Core of a submersible probe. Distances are from its tip.

- Cap: female M17 × 1, engaged from 0 to 5.5 mm; plain bore 17.9 mm over an O-ring 15 × 1.5; its rim must stop at 15 mm. Users change cap and ring.
- Window 12 × 1.5 mm, flush with the tip. Behind it, an optics unit 12 mm across, located 2.5 mm from the tip and loaded from the rear.
- Circuit board 1 mm thick, 11 mm wide from 7 mm and 15 mm wide from 23 mm; from 94.5 mm its tail is 21 mm wide and must slide 0.3 mm.
- Temperature sensor at 62 mm, 45° to the board's plane: shank 3 × 2.5 mm, head 6 × 1.4 mm, O-ring 3 × 1. It must clear a 25 mm bore.
- Guard: female M26 × 1, stopping at 73.5 mm.
- Behind that, a collar lip of 22.8 mm bore, 2 mm thick, then a handle socket, 22.6 mm at 77.8 mm, narrowing 0.6° a side, with an O-ring 19.5 × 1.5.
- Bending 13.8 N m where the socket begins.
- Water to 3 m, 0 to 50 °C. 2,000 a year.

Two threads, two ring grooves and a long bore in one piece suggest a moulding finished on a lathe. I mould it in PVC with stock on nose, boss and spigot, then turn those, so no parting line crosses a seal.

The bore is 16 mm where the board widens to 15 mm and opens by 0.6° a side to the rear. Where the socket begins that leaves 22.4 over 17.2 mm: 13.8 N m on 720 mm³ is 19 MPa, and I allow 29. The handle's ring sits at 91 mm, far enough back to leave room for a bond ahead of it.

On the nose the thread simply runs out. A relief there could catch a new O-ring on its way to the groove. A 1 mm ledge with a 10.4 mm aperture separates window and optics and stops both.

The sensor sits on a flat 9.2 mm from the axis, so its head reaches 10.6 mm, below the stem's round. The bore is flattened beneath it, which leaves at least 2.2 mm of wall outside the sensor's seat. Slots 1.2 mm wide and 5 mm deep take the board's tail.

The part in CadQuery (millimetres):

```python
"""Stem. z = 0 is its tip; y, in spigot_d and in the names ending in _Y, counts from the guard's front end, 14.5 mm ahead of the tip."""

from math import radians, tan
import cadquery as cq

DRAFT = 0.6  # degrees a side, on the bore, the slots and the spigot
SLOPE = tan(radians(DRAFT))
GLUE, LEAD = 0.1, 0.5  # epoxy bond line; plain chamfers
GUARD_L = 88
PORT_AT = (8.5, 76.5)
PORTS = 4
PORT_TURN = 180 / PORTS
GUARD_THREAD = 26
REAR_D = 32
CAP_Y = 9.5
CAP_L = 20
CAP_THREAD = 17
STEM_Y = 14.5
STEM_L = 99
LAND_AT = 8
LAND_D = 17.6
STEM_D, STEM_ROOT_D, BOSS_L, SPIGOT_D = 21, 22.4, 4.5, 22.5
NOSE_L, BOSS_END = CAP_Y + CAP_L - STEM_Y, GUARD_L - STEM_Y
CORD, GROOVE_W, STRETCH = 1.5, 2, 0.5  # O-rings, squeezed about 20%, on grooves this much over their bores
CAP_RING, CAP_SEAL_AT = 15, NOSE_L - 2.7  # it seals in the cap's last turn and a half
BODY_RING, BODY_SEAL_AT = 19.5, 91  # it enters the grip dry, ahead of the bond
WINDOW_D, WINDOW_T, APERTURE, STOP_T = 12, 1.5, 10.4, 1
NOSE_BORE, STEM_BORE, BORE_AT, SLOT_L = 12.3, 16, 19.5, 5
SENSOR_Y = PORT_AT[1]
FLAT_R, FLAT_FROM, FLAT_TO = 9.2, 21, 66
SENSOR_D = 3
SENSOR_L = 2.5
SENSOR_GLAND_D = 4.6
SENSOR_GLAND_L = 1.25
BOARD_T = 1


def turned(*outline):
    """The solid that an outline of (diameter, z) sweeps about z."""
    points = [(d / 2, z) for d, z in outline]
    return cq.Workplane("XZ").polyline(points).close().revolve(360, (0, 0, 0), (0, 1, 0))


def drafted(d, length):
    """What a size has grown to after that length of draft on both sides."""
    return d + 2 * SLOPE * length


def spigot_d(y):
    """The stem's spigot tapers with the draft of the grip's socket."""
    return drafted(SPIGOT_D, GUARD_L - y)


def stem_bore():
    """The room in the stem, as moulded."""
    stop, step = WINDOW_T + STOP_T, BORE_AT - 3
    nose, end = drafted(NOSE_BORE, step - stop), FLAT_TO + 1
    inner = drafted(nose, end - step) / 2 + GLUE
    bore = turned((0, -1), (APERTURE - 0.2, -1), (APERTURE, stop), (NOSE_BORE, stop), (nose, step),
                  (STEM_BORE, BORE_AT), (drafted(STEM_BORE, STEM_L - BORE_AT), STEM_L), (0, STEM_L))
    # both ends of the cone between the two bores are rounded
    bore = (bore.edges("%CIRCLE")
            .edges(cq.selectors.BoxSelector((-1, -1, step - 1), (1, 1, BORE_AT + 1)))
            .fillet(2))
    # the wall stays even under the flat
    wall = (cq.Workplane("XZ")
            .polyline([(nose / 2 + GLUE, step), (STEM_D, step), (STEM_D, end + STEM_D - inner), (inner, end)])
            .close()
            .extrude(STEM_D, both=True))
    # slots in which the main board's tail is free to slide
    slot_w = BOARD_T + 2 * GLUE
    slots = (cq.Workplane("XY", origin=(0, 0, STEM_L - SLOT_L))
             .transformed(rotate=(0, 0, -PORT_TURN))
             .rect(slot_w, GUARD_THREAD)
             .workplane(offset=SLOT_L)
             .rect(drafted(slot_w, SLOT_L), drafted(GUARD_THREAD, SLOT_L))
             .loft())
    return bore.cut(wall).union(slots)


def sensor_seat():
    """The flat on the stem's +x side and the temperature sensor's hole, with the way out of them."""
    ramp, shank, gland = STEM_ROOT_D / 2 - FLAT_R, SENSOR_D + 2 * GLUE, -SENSOR_GLAND_L
    flat = (cq.Workplane("XZ")
            .polyline([(FLAT_R, FLAT_FROM), (FLAT_R + ramp, FLAT_FROM - ramp), (2 * REAR_D, FLAT_FROM - ramp),
                       (2 * REAR_D, FLAT_TO + ramp), (FLAT_R + ramp, FLAT_TO + ramp), (FLAT_R, FLAT_TO)])
            .close()
            .extrude(STEM_D / 2, both=True))
    hole = (turned((0, -SENSOR_L - LEAD), (shank, -SENSOR_L - LEAD), (shank, gland), (SENSOR_GLAND_D, gland),
                   (SENSOR_GLAND_D, -0.3), (SENSOR_GLAND_D + LEAD, 0), (0, 0))
            .rotate((0, 0, 0), (0, 1, 0), 90)
            .translate((FLAT_R, 0, SENSOR_Y - STEM_Y)))
    return flat.union(hole)


boss_at, tail = BOSS_END - BOSS_L, spigot_d(STEM_Y + STEM_L - LEAD)
stem = turned((0, 0), (CAP_THREAD - 2 * LEAD, 0), (CAP_THREAD, LEAD), (CAP_THREAD, LAND_AT),
              (LAND_D, LAND_AT + 2 * LEAD), (LAND_D, NOSE_L), (STEM_D, NOSE_L),
              (STEM_ROOT_D, boss_at), (GUARD_THREAD - 2 * LEAD, boss_at), (GUARD_THREAD, boss_at + LEAD),
              (GUARD_THREAD, BOSS_END), (SPIGOT_D, BOSS_END), (tail, STEM_L - LEAD),
              (tail - 2 * LEAD, STEM_L), (0, STEM_L))
for ring, z in ((CAP_RING, CAP_SEAL_AT), (BODY_RING, BODY_SEAL_AT)):
    groove = (cq.Workplane("XZ")
              .moveTo((ring + STRETCH) / 2 + CORD, z)
              .rect(2 * CORD, GROOVE_W)
              .revolve(360, (0, 0, 0), (0, 1, 0)))
    stem = stem.cut(groove)
window = cq.Workplane("XY").circle(WINDOW_D / 2 + GLUE).extrude(WINDOW_T)
stem = stem.cut(window).cut(stem_bore()).cut(sensor_seat())

result = stem
```
